An idler on a swinging arm tightens one belt of a telescope drive; this piece is the arm's lower half, and a lid closes it 0.9 mm above the belt's middle plane. From the axis of the 8 mm pivot bar, in mm, the idler (17 across, 9 wide, on bearings of 8 bore) runs at (32, 45); a round adjuster, 11 across and 10 high, with a flat on its +x side 4 from its middle, sits at (−5, 21), where an M5 screw draws it toward −x; and a fixed bearing tower 80 across stands at (62, 6), with a lug 11 mm wide at (21, 11) and a hollow 17.6 across about (34, 44), into which the idler swings back. The closed arm has 13 mm in its stack, centred on the belt, and swings the idler between 52° and 59° from x. The belt bends 30° over the idler under at most 40 N, pretension included; 100 arms are needed a year.

The belt presses the idler with 2 x 40 x sin 15° = 21 N. With a lever of at most 55.5 mm against the screw's 21 mm, the screw pulls no more than 55 N. PETG carries that if the layers lie along the pull, so the arm is printed lying flat.

The idler's axle, 7.9 mm across, is one piece with the arm. It is printed solid and runs up through the lid, which steadies its free end. A 10 mm collar at its foot touches only the bearing's inner ring.

The adjuster lies in a pocket inside a 17.5 mm pad and is trapped when the lid goes on. The pivot hole is 8.2 mm, a slip fit on the bar. Two hollows in the arm's edge clear the tower and its lug when the arm swings back. Three pilot holes take the lid's screws.

CAD program (CadQuery, mm):

```python
"""Arm B."""

import math
import cadquery as cq

CENTRE = (0, 0)


def polar(radius, angle, about=CENTRE):
    return about[0] + radius * math.cos(math.radians(angle)), about[1] + radius * math.sin(math.radians(angle))


M5_LENGTH, M5_CLEAR = 20, 5.5  # thread-forming screws for plastic
M25_LENGTH, M25_PILOT = 8, 2
M5_HEAD = 4.4  # room for the head's height
COLUMN_W = 170
PITCH = 3
BELT_W = 9
BELT_BACK = 0.8
SMALL, LARGE = 20, 60  # teeth
BELT_TEETH = 71  # 213 long
BAR_D = 8
BAR_SLIP = BAR_D + 0.2
EVEN_BAR = polar(73, 131.5)  # carries compound pulleys 2 and 4
ODD_BAR = polar(41.6, 26.5, EVEN_BAR)  # carries 1 and 3; at these centres the arms take belts 0.5 short to 1.7 long
FRONT_PIVOT = (-62, -6)  # arms B and D
COLLAR_D = 10
ARM_T = 13
AXLE_D = BAR_D - 0.1  # an idler's axle
IDLER_D, ARM_EYE, ARM_NOSE, ARM_BOSS, ARM_GAP, ARM_SPLIT, ARM_SEAT = 17, 15, 13, 9, 0.4, 0.9, 3.7  # the last: the seat of the screws' heads
IDLER_FLOAT = 0.2
ADJUSTER_D, ADJUSTER_TAIL, ADJUSTER_H, ADJUSTER_PLAY = 11, 4, 10, 0.2  # a round nut with a flat tail; its play on each side
PULL_SEAT = 3
PAD_D = 17.5
PAD_SLOT = 8.5
SIDE_SEAT = COLUMN_W / 2 - M5_HEAD
ARM_REACH = 55.5
ARM_SWING = (52, 59)  # its angle with the belt slack, and overtight
ARM_SCREWS = [(42, 55), (28, 62), (10.5, 75)]  # radius and angle from the pivot
PULL_PLACE, PULL_GAP = (-SIDE_SEAT, 15), 1.7  # the tension screw, its head facing -x: under its head, take-up
TOWER_D = 80
CAP_LUG = 10
CAP_CIRCLE = 41.5
CAP_TURNS = [173 + 53 * k for k in range(6)]  # the lugs leave free the side where the pulleys and idler B run
CAP_SCREWS = [polar(CAP_CIRCLE, turn) for turn in CAP_TURNS]


def pitch_radius(teeth):
    return teeth * PITCH / (2 * math.pi)


def wraps(wheels):
    """For a band that runs anticlockwise over wheels (x, y, r), r negative where it is pressed inward:
    each wheel with the angle at which the band arrives, the angle of wrap and the straight run that follows."""
    runs = []
    for (x1, y1, r1), (x2, y2, r2) in zip(wheels, wheels[1:] + wheels[:1]):
        apart = math.hypot(x2 - x1, y2 - y1)
        lean = math.asin((r1 - r2) / apart)
        runs.append((math.atan2(y2 - y1, x2 - x1) + lean - math.pi / 2, apart * math.cos(lean)))
    found = []
    for wheel, (arrives, _), (leaves, run) in zip(wheels, runs[-1:] + runs, runs):
        way = math.copysign(1, wheel[2])
        found.append((wheel, arrives, way * (way * (leaves - arrives) % math.tau), run))
    return found


def band_length(wheels):
    return sum(r * wrap + run for (_, _, r), _, wrap, run in wraps(wheels))


def belt_wheels(setting):
    """Large wheel, small wheel and idler, with the arm at an angle."""
    return [
        (*ODD_BAR, pitch_radius(LARGE)),
        (*EVEN_BAR, pitch_radius(SMALL)),
        (*polar(ARM_REACH, setting, FRONT_PIVOT), -IDLER_D / 2 - BELT_BACK),
    ]


def tensioned():
    """The wheels with the belt just taut."""
    slack, tight = ARM_SWING
    for _ in range(40):
        middle = (slack + tight) / 2
        slack, tight = (middle, tight) if band_length(belt_wheels(middle)) < BELT_TEETH * PITCH else (slack, middle)
    return belt_wheels(slack)


def rounds(places, d, z0, z1):
    """Upright cylinders from z0 to z1."""
    return cq.Workplane("XY", origin=(0, 0, z0)).pushPoints(places).circle(d / 2).extrude(z1 - z0)


def outline(discs, z=0):
    """A closed outline drawn tight round discs (x, y, r), listed anticlockwise; a negative r is a hollow."""
    path = [
        [polar(r, math.degrees(arrives + part * wrap), (x, y)) for part in (0, 0.5, 1)]
        for (x, y, r), arrives, wrap, _ in wraps(discs)
    ]
    drawn = cq.Workplane("XY", origin=(0, 0, z)).moveTo(*path[0][0]).threePointArc(*path[0][1:])
    for start, middle, end in path[1:]:
        drawn = drawn.lineTo(*start).threePointArc(middle, end)
    return drawn.close()


def from_pivot(place):
    return place[0] - FRONT_PIVOT[0], place[1] - FRONT_PIVOT[1]


# Seen from the arm's pivot: its idler, its tension screw, and its three closing screws
idler = from_pivot(tensioned()[2])
seat = from_pivot(PULL_PLACE)
screws = [polar(*screw) for screw in ARM_SCREWS]

half, cheek = ARM_T / 2, BELT_W / 2 + ARM_GAP
pad = (seat[0] + PULL_SEAT + PULL_GAP + PAD_D / 2, seat[1])

arm = outline([(*CENTRE, ARM_EYE / 2), (*idler, ARM_NOSE / 2), (*pad, PAD_D / 2)], -half).extrude(half + ARM_SPLIT)
arm = arm.union(rounds(screws, ARM_BOSS, -half, ARM_SPLIT))

# The pocket in which an adjuster is captive and can swivel a little, and the slot for its screw
pocket_h = ADJUSTER_H + 2 * ADJUSTER_PLAY
tail = cq.Workplane("XY").box(ADJUSTER_D, ADJUSTER_D, 2 * pocket_h, centered=(False, True, True))
tail = tail.translate((pad[0] + ADJUSTER_TAIL + 3 * ADJUSTER_PLAY, pad[1], 0))
pocket = rounds([pad], ADJUSTER_D + 2 * ADJUSTER_PLAY, -pocket_h / 2, pocket_h / 2).cut(tail)
slot = (
    cq.Workplane("XY")
    .box(M5_LENGTH + 2 * PULL_SEAT, PAD_SLOT, M5_CLEAR, centered=(False, True, True))
    .translate((*seat, 0))
)
arm = arm.cut(pocket).cut(slot)

arm = arm.cut(rounds([idler], IDLER_D + 2, -cheek, cheek))
arm = arm.union(rounds([idler], COLLAR_D, -cheek, -cheek + ARM_GAP - IDLER_FLOAT))  # collar that stops the bearing's inner ring
arm = arm.cut(rounds([CENTRE], BAR_SLIP, -half, half))
for places, d in (([CENTRE], TOWER_D + 5), (CAP_SCREWS, CAP_LUG + 5)):  # room to swing back at the tower and its lugs
    arm = arm.cut(rounds([from_pivot(place) for place in places], d, -half, half))

axle = rounds([idler], AXLE_D, -cheek, half).faces(">Z").edges().chamfer(0.3)
arm = arm.union(axle)
arm = arm.cut(rounds(screws, M25_PILOT, ARM_SEAT - M25_LENGTH - 1, ARM_SPLIT))

result = arm
```
